Two beams cross at the top of a square indoor tower, and this is the lower one. A pen hangs from an eye under its middle, so sag shows in the drawing. Distances are from mid-length.

- Rest on two 50 mm square posts centred at ±550 mm, flush with their outer faces.
- Carry the eye, thread 3.8 × 25 mm, at the middle of the underside: 110 N down, with less than 1 mm of sag.
- Carry the other 50 mm beam, which crosses on top at the middle and is screwed down into this one.
- Take a knee brace under each half, with its screw at 348 mm.
- Take four 50 mm ties on the side faces, two a side, at ±347 mm and 45°. Each presses inward with about 10 N.

The tower is a one-off: one beam a year.

Sag decides the section. A 50 mm square pine bar over the 1,050 mm between posts sags 110 × 1,050³ / (48 × 9,000 × 520,833) = 0.57 mm, even before the knee braces help. At 38 mm it would sag 1.7 mm. The other beam lies on top, so no notch weakens the middle, where bending is greatest.

The bar is sawn square to 1,150 mm, which brings its ends flush with the posts. The holes are drilled in a jig. Countersunk 5.5 mm holes over each post and brace take screws from above.

At the middle, the eye's pilot comes up 27 mm and the upper beam's two pilots go down 42 mm, so they overlap in height. The upper pair therefore stands 10 mm off centre both ways, 14 mm from the eye. The tie pilots slant in at 45° and pass the brace screws' holes.

CAD program (build123d, mm):

```python
"""Lower beam. Z runs along it from mid-length, and X points up; the origin is at the middle of the section."""

import math
from collections import defaultdict
from build123d import *

T = 50                      # planed pine, square
HALF = T / 2
SHEET = 5
ROOT2 = math.sqrt(2)
TOWER_H = 2400
POST_R = 550                # axis to a post's centre, along the diagonal
LOW_POST, HIGH_POST = TOWER_H - 2 * T, TOWER_H - T
RAIL_R = 400                # centre lines
LOWER_RAIL_Z, UPPER_RAIL_Z = 75, 405
TIE_R = 263
KNEE_LEAN, KNEE_RISE = 26.5, 435
POST_EYE_Z = 1620
EYE_R, EYE_WIRE, EYE_STAND, EYE_THREAD = 18, 4.2, 33, 25
PORTAL_R, PORTAL_S, PORTAL_H = 775, 125, 1095
PORTAL_OUT = PORTAL_R + HALF
PORTAL_GAP = 2 * PORTAL_S - T
MOTOR_POST_R, MOTOR_POST_H = 1295, 1318
MOTOR_POST_IN, MOTOR_POST_OUT = MOTOR_POST_R - HALF, MOTOR_POST_R + HALF
BASE_OUT, BASE_IN = 1670, 1240
BASE_LEFT, BASE_RIGHT = -180, 440
SHORT_STUB, LONG_STUB = 200, 210
SCREEN_POST_H = 1860
BACK_BRACE_LEAN, BACK_BRACE_RISE = 26, 553
SIDE_BRACE_LEAN, SIDE_BRACE_RISE = 25, 525
ANGLE_T = 3
ANGLE_LEG = 20
ANGLE_END = 8
ANGLE_HOLE = ANGLE_LEG - ANGLE_END
PCB = 1.6
LOW_STANDOFF = 10
LEAD_CLIP_T = 6
LEAD_CLIP_SCREW = 13
CARRIER_Z, CARRIER_D, CARRIER_HOLE, STEER_R = 1450, 72, 4, 30
HOOK_ANGLES = (-45, 22.5, 0)                                    # the carrier's holes for a station's three cords
PEN_BOARD_HOLES = [(0, -9.5), (0, 9.5)]
PEN_BOARD_Z = CARRIER_Z - SHEET / 2 - LOW_STANDOFF
RING_R, RING_WIRE, CERAMIC_R, CERAMIC_WIRE = 8, 1.6, 6.5, 3
ROCK_Z = LOW_POST - EYE_STAND - EYE_R                           # the crown eye's wire, on which the ring rocks
RING_Z = ROCK_Z + (EYE_WIRE + RING_WIRE) / 2 + 0.1 - RING_R
CERAMIC_Z = RING_Z - RING_R + (RING_WIRE + CERAMIC_WIRE) / 2 + 0.1 - CERAMIC_R
CORD_D = 0.6
SCREWS = {
    "Frame screw": ("WOOD 5x90", 5, 90, 5.5, 3.2, 10.4),
    "Mitre screw": ("WOOD 4x40", 4, 40, 4.5, 2.8, 8.4),
    "Plate screw": ("TAPPING 3.5x19", 3.5, 19, 4, 2.6, 0),
    "Head screw": ("TAPPING 3.5x32", 3.5, 32, 4, 2.4, 0),
    "Box screw": ("TAPPING 2.9x13", 2.9, 13, 3.6, 2.5, 0),
    "Computer screw": ("TAPPING 2.2x6.5", 2.2, 6.5, 2.7, 1.9, 0),
    "Supply screw": ("ISO7380 M3x6", 3, 6, 3.6, 0, 0),
    "Pen screw": ("ISO7380 M3x6", 3, 6, 3.6, 0, 0),
    "Short screw": ("ISO7380 M3x8", 3, 8, 3.6, 0, 0),
    "Bracket screw": ("ISO7380 M3x10", 3, 10, 3.6, 0, 0),
    "Long screw": ("ISO7380 M3x12", 3, 12, 3.6, 0, 0),
    "Ladder screw": ("ISO7380 M3x16", 3, 16, 3.6, 0, 0),
    "Bezel screw": ("ISO7380 M3x20", 3, 20, 3.6, 0, 0),
    "Pulley screw": ("ISO7380 M3x20", 3, 20, 3.6, 0, 0),
    "Tie screw": ("ISO4762 M3x45", 3, 45, 3.2, 0, 0),
}
SCREW_PAIR, MITRE_PAIR, MITRE_GRIP = 10, 12, 14     # off a bar's centre line; wood under a mitre screw's head
BRACE_SCREWS = (100, 40)                            # from a brace's tip, and from its toe
PILOT_OVER = 2                                      # past a screw's tip
OUT, SIDE, UP = Vector(1, 0, 0), Vector(0, 1, 0), Vector(0, 0, 1)
ON = (Align.CENTER, Align.CENTER, Align.MIN)


def sin(degrees):
    return math.sin(math.radians(degrees))


def cos(degrees):
    return math.cos(math.radians(degrees))


def tan(degrees):
    return math.tan(math.radians(degrees))


PLACES = defaultdict(list)      # piece: the places of its copies
WHERE = {}                      # copy: its place
HOLES = defaultdict(dict)       # piece: its screw holes, in its own coordinates
JOINS, ORDER = [], []


def placed(origin, x, z):
    return Plane(origin=origin, x_dir=x, z_dir=z).location


def point_in(place, point):
    return (place * Pos(point)).position


def way_in(place, way):
    return point_in(place, way) - place.position


def listed(vector):
    return [round(v, 4) for v in vector]


def piece_of(copy):
    return copy.rpartition("-")[0]


class Bench:
    """Puts copies and screws in one frame, and notes the steps and the holes that they need."""

    def __init__(self, frame, steps=ORDER):
        self.frame, self.steps = frame, steps

    def at(self, place):
        return Bench(self.frame * place, self.steps)

    def aside(self, place=Location()):
        return Bench(self.frame * place, [])

    def copy(self, piece, place=Location()):
        PLACES[piece].append(self.frame * place)
        name = f"{piece}-{len(PLACES[piece])}"
        WHERE[name] = PLACES[piece][-1]
        return name

    def step(self, copies, way, travel):
        self.steps.append({"put": list(copies), "from": listed(way_in(self.frame, way)), "travel": travel})

    def put(self, piece, place=Location(), way=UP, travel=60):
        name = self.copy(piece, place)
        self.step([name], way, travel)
        return name

    def put_group(self, name, group, way, travel):
        self.steps.append({"group": name, "steps": group.steps})
        self.step(["@" + name], way, travel)

    def hole(self, copy, at, way, d, depth, **more):
        own = WHERE[copy].inverse() * self.frame
        at, way = listed(point_in(own, at)), listed(way_in(own, way))
        if "through" in more and "countersink" not in more and way[2] < -0.99:
            at, way = [at[0], at[1], round(at[2] - depth, 4)], [0, 0, 1]
        key = tuple(round(v, 1) + 0 for v in at + way)
        HOLES[piece_of(copy)][key] = {"at": at, "along": way, "d": d, "depth": depth, **more}

    def screw(self, kind, heads, way, through, into, pilot=None, nut=None):
        """through: (copy, thickness) for each piece under the head; None for one that has its opening."""
        _, d, length, clear, usual_pilot, sink = SCREWS[kind]
        names, nuts = [], []
        for head in map(Vector, heads):
            grip = 0
            for copy, thickness in through:
                if copy:
                    self.hole(copy, head + way * grip, way, clear, thickness, through=True, **({"countersink": sink} if sink else {}))
                grip += thickness
            if into:
                self.hole(into, head + way * grip, way, pilot or usual_pilot, length - grip + PILOT_OVER)
            if nut:
                nuts.append(self.copy(nut, Plane(origin=head + way * grip, z_dir=way).location))
            names.append(self.copy(kind, Plane(origin=head, z_dir=-way).location))
        self.step(names, -way, length + 2)
        if nut:
            self.step(nuts, way, length)

    def butt(self, face, way, bar, end, lean=1):
        """Two screws on a diagonal, through one bar into the end of another."""
        a, b = (v for v in (OUT, SIDE, UP) if abs(v.dot(way)) < 0.5)
        self.screw("Frame screw", [Vector(face) + (a + b * lean) * i * SCREW_PAIR for i in (-1, 1)], way, [(bar, T)], end)

    def pan(self, heads, way, sheet, timber, thick=SHEET):
        self.screw("Plate screw", heads, way, [(sheet, thick)], timber)

    def eye(self, at, way, plane, timber):
        self.hole(timber, Vector(at), -way, 2.6, EYE_THREAD + PILOT_OVER)
        return self.put("Screw eye", placed(at, plane, way), way, EYE_THREAD + 5)

    def clip(self, at, toward_screw, up, timber):
        self.put("Lead clip", placed(at, toward_screw, up), up, 15)
        self.pan([Vector(at) + toward_screw * LEAD_CLIP_SCREW + up * LEAD_CLIP_T], -up, None, timber, LEAD_CLIP_T)

    def angle(self, piece, corner, foot, up):
        return self.put(piece, placed(corner, foot, up), (foot + up).normalized(), 15)

    def angle_to_wood(self, corner, foot, up, timber):
        self.screw("Plate screw", [Vector(corner) + foot * ANGLE_HOLE + up * ANGLE_T], -up, [(None, ANGLE_T)], timber)

    def angle_to_sheet(self, corner, leg, away, sheets, height=ANGLE_HOLE, thick=SHEET):
        grip = thick * len(sheets)
        self.screw("Bracket screw" if grip == SHEET else "Ladder screw", [Vector(corner) + leg * height - away * grip], away, [(s, thick) for s in sheets], None)


def join(how, copy, *others):
    JOINS.extend([copy, other, how] for other in others)


def brace_length(lean, rise):
    """Along a brace's centre line, from its foot to the face of the post."""
    return rise / cos(lean) - HALF * tan(lean) - HALF / tan(lean)


def brace_place(post_face, toward, up, lean, rise):
    """post_face: where the post's face meets the plane that the brace stands on."""
    foot = Vector(post_face) - toward * brace_length(lean, rise) * sin(lean)
    return placed(foot, toward * cos(lean) - up * sin(lean), toward * sin(lean) + up * cos(lean))


def brace_screws(bench, brace, post_face, toward, up, lean, rise, post, bar=None):
    post_face = Vector(post_face)
    bench.screw("Frame screw", [post_face + toward * T + up * (rise - BRACE_SCREWS[0])], -toward, [(post, T)], brace)
    if bar:
        bench.screw("Frame screw", [post_face - toward * (rise * tan(lean) - BRACE_SCREWS[1]) - up * T], up, [(bar, T)], brace)


def mitre_half(centre):
    """Half the centre line of a bar that is mitred between two diagonal timbers."""
    return centre - HALF * ROOT2


STATIONS = [Rot(0, 0, 90 * k - 90) for k in range(4)]       # front, right, rear, left
CORNERS = [Rot(0, 0, 90 * k - 135) for k in range(4)]       # corner k lies 45 degrees clockwise of station k, seen from above


def lay_tower():
    sides, diagonals = [Bench(f) for f in STATIONS], [Bench(f) for f in CORNERS]
    tops = [HIGH_POST, LOW_POST] * 2
    posts = [b.put("High post" if top == HIGH_POST else "Low post", Pos(POST_R, 0, 0)) for b, top in zip(diagonals, tops)]

    def mitred(k, piece, centre, z, heights, ends):
        bar = sides[k].put(piece, placed((centre, 0, z), OUT, SIDE), OUT, 80)
        for i, end in zip((-1, 1), ends):
            s = i * (mitre_half(centre) + HALF - MITRE_GRIP)
            sides[k].screw("Mitre screw", [(centre + HALF, s, z + h) for h in heights], -OUT, [(bar, MITRE_GRIP)], end)
        return bar

    rails = [[mitred(k, piece, RAIL_R, z, (-MITRE_PAIR, MITRE_PAIR), (posts[k], posts[(k + 1) % 4])) for k in range(4)]
             for piece, z in (("Lower rail", LOWER_RAIL_Z), ("Upper rail", UPPER_RAIL_Z))]
    beams, knees = {}, {}
    for first, beam, knee in ((1, "Lower beam", "Low knee brace"), (0, "Upper beam", "High knee brace")):
        top = tops[first]
        beams[first] = beams[first + 2] = diagonals[first].put(beam, placed((0, 0, top + HALF), UP, OUT))
        for k in (first, first + 2):
            diagonals[k].butt((POST_R, 0, top + T), -UP, beams[k], posts[k])
            root = ((POST_R - HALF, 0, top), OUT, -UP, KNEE_LEAN, KNEE_RISE)
            knees[k] = diagonals[k].put(knee, brace_place(*root), SIDE, 70)
            brace_screws(diagonals[k], knees[k], *root, posts[k], beams[k])
    diagonals[0].butt((0, 0, TOWER_H), -UP, beams[0], beams[1])
    seats = [knees[0], beams[1], knees[2], beams[3]]
    ties = [mitred(k, "Crown tie", TIE_R, LOW_POST + HALF, (0,), (seats[k], seats[(k + 1) % 4])) for k in range(4)]
    diagonals[0].eye((0, 0, LOW_POST), -UP, OUT, beams[1])
    for k in range(4):
        diagonals[k].eye((POST_R - HALF, 0, POST_EYE_Z), -OUT, SIDE, posts[k])
        sides[k].eye((RAIL_R, 0, UPPER_RAIL_Z + HALF), UP, OUT, rails[1][k])
    return rails[0], ties


RAIL_BEND = Vector(RAIL_R, 0, UPPER_RAIL_Z + HALF + EYE_STAND + EYE_R - (EYE_WIRE + CORD_D) / 2)
POST_BEND = Vector(1, -1, 0).normalized() * (POST_R - HALF - EYE_STAND) + Vector(0, EYE_R - (EYE_WIRE + CORD_D) / 2, POST_EYE_Z)
CROWN_BEND = UP * (CERAMIC_Z - CERAMIC_R + (CERAMIC_WIRE + CORD_D) / 2)
BENDS = [POST_BEND, CROWN_BEND, RAIL_BEND]
HOOK_R = (STEER_R + CARRIER_HOLE / 2 + CARRIER_D / 2) / 2
HOOKS = [Vector(HOOK_R * cos(a), HOOK_R * sin(a), CARRIER_Z) for a in HOOK_ANGLES]
SPRING_WAYS = [(bend - hook).normalized() for bend, hook in zip(BENDS, HOOKS)]


def lay_carrier():
    b, between_stations = Bench(Location()), Vector(-1, 0.6, 0).normalized()
    ceramic = b.put("Cord ring", CORNERS[0] * Pos(0, 0, CERAMIC_Z) * Rot(90, 0, 0), -UP, 30)
    ring = b.copy("Crown ring", CORNERS[0] * Pos(0, 0, RING_Z) * Rot(0, 90, 0))
    ORDER.append({"put": [ring], "in_place": "opened"})
    join("linked", ring, ceramic)
    g = b.aside(Rot(0, 0, 45))
    disc = g.put("Carrier disc", Rot(0, 0, -45) * Pos(0, 0, CARRIER_Z - SHEET / 2))
    first = {piece: len(places) for piece, places in PLACES.items()}
    g.step([g.copy("Low standoff", Pos(x, y, PEN_BOARD_Z)) for x, y in PEN_BOARD_HOLES], -UP, 20)
    g.screw("Bracket screw", [(x, y, CARRIER_Z + SHEET / 2) for x, y in PEN_BOARD_HOLES], -UP, [(disc, SHEET)], None)
    pen = g.aside(Pos(0, 0, PEN_BOARD_Z) * Rot(180, 0, 0))
    board = pen.put("Pen board")
    join("solder", pen.put("Pen LED", Pos(0, 0, PCB), UP, 10), board)
    g.put_group("pen", pen, -UP, 20)
    g.screw("Pen screw", [(x, y, PEN_BOARD_Z - PCB) for x, y in PEN_BOARD_HOLES], UP, [], None)
    b.put_group("carrier", g, between_stations, 100)
    springs = [b.copy("Cord spring", frame * placed(hook, UP.cross(way), way)) for frame in STATIONS for hook, way in zip(HOOKS, SPRING_WAYS)]
    ORDER.append({"put": springs, "in_place": "opened"})
    join("linked", disc, *springs)
    return [ring, ceramic], [disc, *(f"{piece}-{n + 1}" for piece, places in PLACES.items() for n in range(first.get(piece, 0), len(places)))]


BENCHES = [Bench(frame) for frame in STATIONS]
RAILS, TIES = lay_tower()
RING_BODY, CARRIER_BODY = lay_carrier()


def screw_holes(piece):
    """Clearance holes, countersinks and pilots for the screws that the layout gives this piece."""
    for hole in HOLES[piece].values():
        d, over = hole["d"], hole["d"] * hole.get("through", 0)
        with Locations(Plane(origin=hole["at"], z_dir=hole["along"])):
            with Locations((0, 0, -d)):
                Cylinder(d / 2, d + hole["depth"] + over, align=ON, mode=Mode.SUBTRACT)
            if sink := hole.get("countersink"):
                Cone(sink / 2, d / 2, (sink - d) / 2, align=ON, mode=Mode.SUBTRACT)


def brace_cuts(lean, rise):
    return 0, brace_length(lean, rise), lean, lean - 90


def mitre_cuts(centre):
    return -mitre_half(centre), mitre_half(centre), -45, 45


BARS = {
    "Low post": (0, LOW_POST, 0, 0),
    "High post": (0, HIGH_POST, 0, 0),
    "Lower rail": mitre_cuts(RAIL_R),
    "Upper rail": mitre_cuts(RAIL_R),
    "Lower beam": (-POST_R - HALF, POST_R + HALF, 0, 0),
    "Upper beam": (-POST_R - HALF, POST_R + HALF, 0, 0),
    "Low knee brace": brace_cuts(KNEE_LEAN, KNEE_RISE),
    "High knee brace": brace_cuts(KNEE_LEAN, KNEE_RISE),
    "Crown tie": mitre_cuts(TIE_R),
    "Portal foot": (-PORTAL_GAP / 2, PORTAL_GAP / 2, 0, 0),
    "Portal crosspiece": (-PORTAL_GAP / 2, PORTAL_GAP / 2, 0, 0),
    "Left upright": (0, PORTAL_H, 0, 0),
    "Right upright": (0, PORTAL_H, 0, 0),
    "Floor beam": (0, MOTOR_POST_IN - PORTAL_OUT, 0, 0),
    "Motor post": (0, MOTOR_POST_H, 0, 0),
    "Back bar": (0, BASE_RIGHT - BASE_LEFT, 0, 0),
    "Short side bar": (0, BASE_OUT - MOTOR_POST_OUT - 2 * T, 0, 0),
    "Long side bar": (0, BASE_OUT - T - BASE_IN, 0, 0),
    "Short stub": (0, SHORT_STUB, 0, 0),
    "Long stub": (0, LONG_STUB, 0, 0),
    "Screen post": (0, SCREEN_POST_H - T, 0, 0),
    "Back brace": brace_cuts(BACK_BRACE_LEAN, BACK_BRACE_RISE),
    "Side brace": brace_cuts(SIDE_BRACE_LEAN, SIDE_BRACE_RISE),
}


def bar_outline(piece):
    z0, z1, start, end = BARS[piece]
    return [(-HALF, z0 - HALF * tan(start)), (HALF, z0 + HALF * tan(start)), (HALF, z1 + HALF * tan(end)), (-HALF, z1 - HALF * tan(end))]


def timber(piece, outline=None):
    with BuildPart() as part:
        with BuildSketch(Plane.XZ):
            Polygon(*(outline or bar_outline(piece)), align=None)
        extrude(amount=HALF, both=True)
        screw_holes(piece)
    return part.part


def copies(piece, shape):
    return [shape.moved(place) for place in PLACES[piece]]


piece = "Lower beam"
outline = None

with BuildPart() as part:
    with BuildSketch(Plane.XZ):
        Polygon(*(outline or bar_outline(piece)), align=None)
    extrude(amount=HALF, both=True)
    screw_holes(piece)

result = part.part
```
